On a toy apple's face, the nose also pins a pair of spectacles in place. A child pushes it in without tools, and it mustn't fall out in play. Datum: the face's surface; heights from the lower edge of the slot.

- The slot in the face is 3.7 mm wide and 2.68 mm high.
- Behind it, a rib on each side ends 4.97 mm inside the face. Beyond the ribs there is free room.
- The spectacles lie on the face. They are 1.2 mm thick there, with a hole of 4.7 by 2.7 mm in line with the slot, and the nose must keep them from turning.
- Seen from the front, it should cover that hole and look soft and square, about 8 mm across.
- Indoor use. Yearly need: 50,000.

A visible knob and a hidden clip can be one ABS moulding. The knob is a pillow, 8.3 mm square and 4.2 mm deep, which covers the hole. Its flat back, 6.6 mm across, keeps the spectacles on the face.

The clip is a fork of two prongs, 2.6 mm high and 1.05 mm thick. For the first 1.1 mm they are 4.6 mm wide together and fill the spectacles' hole, which keeps those level. Then they narrow to 3.6 mm for the slot.

Barbs of 0.5 mm catch behind the ribs, 5.02 mm inside the face, with 0.05 mm of play. To pass the slot each prong bends 0.45 mm over about 5.1 mm: 1.5 · 1.05 · 0.45 / 5.1² = 2.7% strain. That is all right for a clip used a few times, but not for daily removal. The 1.5 mm gap between the prongs leaves room for both to close.

The model, in build123d:

```python
"""Nose. A pillow on a forked peg, which pins the glasses to the face.
Y runs inward from the front of the glasses, so the face's surface is at Y = 1.2; Z runs up from the slot's lower edge."""

from math import cos, degrees, radians, sin
from build123d import *

DRAFT = 0.6
SIDES = (-1, 1)


def polar(r, angle, about=(0, 0)):
    return about[0] + r * cos(radians(angle)), about[1] + r * sin(radians(angle))


NOSE, NOSE_T, GLASSES_T = 8.3, 4.2, 1.2
NOSE_PEG, NOSE_BARB, NOSE_SOCKET = (3.6, 2.6), 0.5, 5


def figure(*points):
    with BuildSketch() as s:
        with BuildLine():
            Polyline(*points, close=True)
        make_face()
    return s.sketch


def squircle(half_x, half_y, power, at=(0, 0)):
    turns = [radians(45 + 11.25 * k) for k in range(32)]
    radii = [(abs(cos(t) / half_x) ** power + abs(sin(t) / half_y) ** power) ** (-1 / power) for t in turns]
    with BuildSketch() as s:
        with BuildLine():
            Spline(*(polar(r, degrees(t), at) for r, t in zip(radii, turns)), periodic=True)
        make_face()
    return s.sketch


def pad(sketch, start, end, draft=None, on=Plane.XY, mode=Mode.ADD):
    """Extrudes a sketch between two levels. It narrows toward the second by the mould's draft, unless it is under 3 mm high."""
    draft = DRAFT * (abs(end - start) > 2.9) if draft is None else draft
    prisms = [extrude(face, abs(end - start), dir=(0, 0, 1), taper=draft, mode=Mode.PRIVATE).solid() for face in sketch.faces()]
    add([on.offset(start).location * (s if s.center().Z * (end - start) > 0 else s.mirror(Plane.XY)) for s in prisms], mode=mode)


half, barb, catch = NOSE_PEG[0] / 2, NOSE_PEG[0] / 2 + NOSE_BARB, GLASSES_T + NOSE_SOCKET + 0.02
rows = [(0, 0.8), (0.1, 0.93), (0.3, 1), (0.55, 0.96), (0.78, 0.8), (0.93, 0.55), (1, 0.25)]
with BuildPart() as p:
    loft([Plane.XZ.offset(NOSE_T * depth) * squircle(NOSE / 2 * size, NOSE / 2 * size, 2.6) for depth, size in rows])
    for s in SIDES:
        prong = [(0.75, -0.5), (barb, -0.5), (barb, GLASSES_T - 0.1), (half, GLASSES_T - 0.1), (half, catch), (barb, catch), (barb, catch + 0.3), (half - 0.1, catch + 1.7), (0.75, catch + 1.7)]
        pad(figure(*((s * x, y) for x, y in prong)), 0, NOSE_PEG[1])

result = p.part
```
